A shelf on top of a gantry carriage carries cable gear and covers the motor below. Datum: middle of the carriage plate's front top edge; x right, y back. The plate is 480 wide, 20 thick, tappable.

On the shelf:
- chain post: screws through to the plate at x -45 and 0; bolts at x 17 and 77, y 125 and 180
- chain stand: M6 at x 225, y 193 and 320
- cables through 32 mm grommets at (190, 247), (190, 354), (5, 48)
- switch arm: M5 at x 223, y 251 and 350
- lock pin, 8 mm, stowed at (-70, 150)

Five cable clamps hang below, two M4 each, 42 apart, centred at (100, 247), (100, 354), (-60, 354) along y, and (17, 200), (-139, 200) along x.

Two absorbers, nuts 20 across, rise from the plate at x 68 and 94. A fixed tray passes from y 218, 56 below the shelf.

Stand and chain weigh 5 kg. 60 a year.

The shelf hangs behind a 20 mm plate edge, so bending at that edge is the problem. Screws there alone would have only 10 mm of lever.

I fold the sides down into skirts that start at the plate's back and bear on it. They are 65 mm deep there and taper to 28 mm at y 175. The shelf's own 8 kg and the 5 kg on it make about 26 N m, which the skirts carry as roughly 0.5 kN of push. They end before the tray, which skirts of full depth would hit. A 28 mm lip stiffens the rear edge and stays 33 mm higher than the tray.

The sheet is S355, 4.76 mm thick, 480 × 392 mm. That is thick enough to tap M4 and M5 for clamps and switch arm. Four M6 screws of its own go into the plate's edge.

A notch 50 × 22 mm clears the absorbers' nuts. Relief gaps of 6 mm separate skirts and rear part, so each bends freely. It is laser-cut, bent and powder-coated. The M4 holes at (100, 375) and (-60, 375) lie only 3 mm from the lip's bend, which would pull them out of round. So the laser only marks the centres of these two, and they are drilled and tapped after bending. The model shows the finished shelf, so both holes are taken out of the flat pattern.

CAD program (FreeCAD, mm):

```python
"""Deck."""

import FreeCAD as App
import Part
from FreeCAD import Vector
import math

UP = Vector(0, 0, 1)
RIGHT = Vector(1, 0, 0)
FRONT = Vector(0, -1, 0)
BACK = Vector(0, 1, 0)
DOWN = Vector(0, 0, -1)


def grid(xs, ys):
    return [(x, y) for x in xs for y in ys]


def both(size, about=0):
    return (about - size, about + size)


def bend_radius(t):
    return t if t < 4 else 1.5 * t


def heel_radius(t):
    return bend_radius(t) + t


T5 = 4.76
CLEAR = {4: 4.5, 5: 5.5, 6: 6.6, 8: 9, 12: 13.5, 16: 17.5}
BEAM = 140
BEAM_Y = -192
RAIL_T = 20
SEAT_T = 12
RAM_X = 90
TOOL_LANE = 4
LOCK_HOLE = 8.2
Z_CATCH_X = -9
PLATE_W = 480
PLATE_T = 20
RAIL_GAP = 6
PLATE_BACK = BEAM_Y - BEAM / 2 - SEAT_T - RAIL_T - RAIL_GAP
PLATE_FRONT = PLATE_BACK - PLATE_T
CABLE_WAY = (-143, 100)
DECK_D, DECK_LIP = 392, 28
DECK_HALF = PLATE_W / 2 - heel_radius(T5)
SKIRT_END, SKIRT_FLAT, SKIRT_RELIEF = 175, 30, 6
SKIRT_H, SKIRT_LOW = 65, 28
DECK_SCREWS = grid((-215, -130, 122, 215), [PLATE_T / 2])
POST_SCREWS = grid((-45, 0), [PLATE_T / 2])
STAND_X = 225
STAND_POSTS = (193, 320)
GROMMET_HOLE = 32
DROP_X = 190
RISER_Y = 48
CLEAT_SCREWS = grid([0], both(21))
NOTCH_W, NOTCH_D, NOTCH_R = 50, 22, 4  # round the absorbers' nuts
LOCK_STOW = (-70, 150)
TRAY_Y = -19.5
TONGUE_W = 114
TONGUE_LEG = 15
TONGUE_OUT = 10
TONGUE_SCREWS = grid([-27], both((TONGUE_W - TONGUE_LEG) / 2))
LANES = both(53.5, TRAY_Y)
LANE_PITCH = 8
Z_CHAIN_X = 5
LOOM_XS = (Z_CHAIN_X + TOOL_LANE + LANE_PITCH, CABLE_WAY[0] + LANE_PITCH / 2)  # where the two bundles turn toward the plate
CLEATS = [(100, LANES[0], 0), (LOOM_XS[0], -120, 90), (100, LANES[1], 180), (-60, LANES[1], 180), (LOOM_XS[1], -120, 270)]
POST_BOLTS = grid((17, 77), (125, 180))


def on(x, y, turn, points):
    """Points of a part that stands at x, y and is turned about the vertical."""
    place = App.Placement(Vector(x, y, 0), App.Rotation(UP, turn))
    moved = [place.multVec(Vector(px, py, 0)) for px, py in points]
    return [(p.x, p.y) for p in moved]


def drilled(points, d, depth):
    return [Part.makeCylinder(d / 2, depth, Vector(x, y, 0)) for x, y in points]


def brick(xs, ys, zs):
    return Part.makeBox(xs[1] - xs[0], ys[1] - ys[0], zs[1] - zs[0], Vector(xs[0], ys[0], zs[0]))


def angle_section(leg_x, leg_y, t, origin, way):
    """Sheet bent square; the heel lies at the origin."""
    def at(u, v):
        return origin + way * u + DOWN * v

    r, h = bend_radius(t), heel_radius(t)
    inner = h - r * math.sqrt(0.5)
    outer = h - h * math.sqrt(0.5)
    edges = Part.makePolygon([at(h, 0), at(leg_x, 0), at(leg_x, t), at(h, t)]).Edges
    edges.append(Part.Arc(at(h, t), at(inner, inner), at(t, h)).toShape())
    edges += Part.makePolygon([at(t, h), at(t, leg_y), at(0, leg_y), at(0, h)]).Edges
    edges.append(Part.Arc(at(0, h), at(outer, outer), at(h, 0)).toShape())
    return Part.Face(Part.Wire(edges))


DECK_GROMMETS = [*grid([DROP_X], [y - PLATE_FRONT for y in LANES]), (Z_CHAIN_X, RISER_Y)]
DECK_HOLES = DECK_SCREWS + POST_SCREWS + POST_BOLTS + grid([STAND_X], STAND_POSTS)
DECK_TAPS = {4: [], 5: on(PLATE_W / 2 + TONGUE_OUT, TRAY_Y - PLATE_FRONT, 0, TONGUE_SCREWS)}
for x, y, turn in CLEATS:
    DECK_TAPS[4] += on(x, y - PLATE_FRONT, turn, CLEAT_SCREWS)


def deck_notch():
    notch = brick(both(NOTCH_W / 2, RAM_X + Z_CATCH_X), both(NOTCH_D), (0, T5))
    return notch.makeFillet(NOTCH_R, [e for e in notch.Edges if e.BoundBox.ZLength > T5 / 2])


# tapered skirts, which bear on the back of the carriage plate
skirt = angle_section(3 * T5, SKIRT_H, T5, Vector(-PLATE_W / 2, PLATE_T, T5), RIGHT).extrude(BACK * (SKIRT_END - PLATE_T))
taper = [(PLATE_T + SKIRT_FLAT, T5 - SKIRT_H), (SKIRT_END, T5 - SKIRT_H), (SKIRT_END, T5 - SKIRT_LOW)]
corners = [Vector(-PLATE_W, y, z) for y, z in taper]
skirt = skirt.cut(Part.Face(Part.makePolygon(corners + corners[:1])).extrude(RIGHT * PLATE_W))
other_skirt = skirt.mirror(Vector(0, 0, 0), RIGHT)

sheet = brick(both(DECK_HALF), (0, SKIRT_END + SKIRT_RELIEF), (0, T5))
lip = angle_section(DECK_D - SKIRT_END - SKIRT_RELIEF, DECK_LIP, T5, Vector(-PLATE_W / 2, DECK_D, T5), FRONT).extrude(RIGHT * PLATE_W)
deck = sheet.multiFuse([skirt, other_skirt, lip]).removeSplitter()

cuts = drilled(DECK_HOLES, CLEAR[6], T5)
cuts += drilled(DECK_GROMMETS, GROMMET_HOLE, T5)
cuts.append(deck_notch())
cuts += drilled([LOCK_STOW], LOCK_HOLE, T5)
# the two M4 holes at y 375 are only marked in the flat sheet, then drilled and tapped after bending
for d, points in DECK_TAPS.items():
    cuts += drilled(points, d, T5)

result = deck.cut(cuts).removeSplitter()
Part.show(result)
```
